Job: stiffen the 15 mm deck lengthways between the last cross beam and the end plate.

Datum: the beam's outer web face (x = 0) and the deck's underside (z = 0, down).
- End plate: inner face at x = 687. It has an opening whose top edge is at z = 200; machinery and a control drawer use the space below.
- The beam's top flange, 20 thick, stands 20 out from the web under the deck, with welds up to 10.
- A bundle of leads 56 mm across, with a rubber guard round it, must pass through at x = 422, z = 90.
- On some ribs, hangers meet the face at x = 232 and 632 with about 0.6 kN each, and a cable bar at x = 332, z = 70.

Load: one 49 kN foot, 100 mm square, anywhere above. One design for both ends of the cart. 600 a year.

I make the rib 200 deep, level with the top of the opening: any deeper and it would hang into the opening. It is 12 mm S235, plasma-cut, and welded to deck, beam and end plate.

With a foot at mid-span and hinged ends, the moment is 49 x (0.687/4 - 0.1/8) = 7.8 kN m. Together with a 200 wide strip of deck the rib sees about 53 MPa, and about 60 with the foot over the hole, so depth is not the problem.

The hole for the leads is 70, which leaves 7 mm all round for a grommet. It lies between 55 and 125 below the deck, leaving 75 mm of plate beneath it, where bending stress is highest. It also misses the hangers and the cable bar.

A 45 mm snipe at the top corner clears the beam's flange and its welds. Every rib gets the hole, so all six are alike.

CAD program (build123d, mm):

```python
"""End rib. x counts from the beam's web, as in the brief; y points up from the deck's underside, so the brief's z is -y here. The plate's thickness lies along z, about its middle plane."""

from build123d import *

DECK_L = 4000
DECK_T = 15
DECK_Z = 725
UNDER = DECK_Z - DECK_T
OVERHANG = 8  # the deck stands proud of end plates and edge bands
PLATE_T = 12
END_Y = DECK_L / 2 - OVERHANG - PLATE_T
WHEELBASE = 3030
AXLE_Y = WHEELBASE / 2
GIRDER_W = 200
TOP_W, TOP_T = 240, 20
TOP_LAP = (TOP_W - GIRDER_W) / 2
COPE = TOP_LAP + TOP_T + 5  # one snipe round a top flange and both its welds
BAY_PITCH, END_BEAM_Y = 680, 1228
BEAM_W = 130
BEAM_Y = [-END_BEAM_Y, -BAY_PITCH, 0, BAY_PITCH, END_BEAM_Y]
END_BAY = END_Y - BEAM_Y[-1] - BEAM_W / 2
END_RIB_H = 200
WAY_Z = 620
RIB_HOLE = 70
MOTOR_OFFSET = 200
MOTOR_Y = -AXLE_Y - MOTOR_OFFSET


def outline(points, plane=Plane.XY):
    """A sketch through these corners; a third number rounds that corner."""
    corners = [p[:2] for p in points]
    if sum(a[0] * b[1] - a[1] * b[0] for a, b in zip(corners, corners[1:] + corners[:1])) < 0:
        corners.reverse()
    with BuildSketch(plane) as sketch:
        Polygon(*corners, align=None)
        for x, y, radius in [p for p in points if len(p) == 3]:
            fillet(sketch.vertices().sort_by_distance((x, y, 0))[0], radius)
    return sketch.sketch


with BuildPart() as part:
    extrude(outline([(0, -END_RIB_H), (END_BAY, -END_RIB_H), (END_BAY, 0), (COPE, 0), (0, -COPE)]), PLATE_T / 2, both=True)
    with Locations((END_BAY - END_Y - MOTOR_Y, WAY_Z - UNDER)):
        Hole(RIB_HOLE / 2)

result = part.part
```
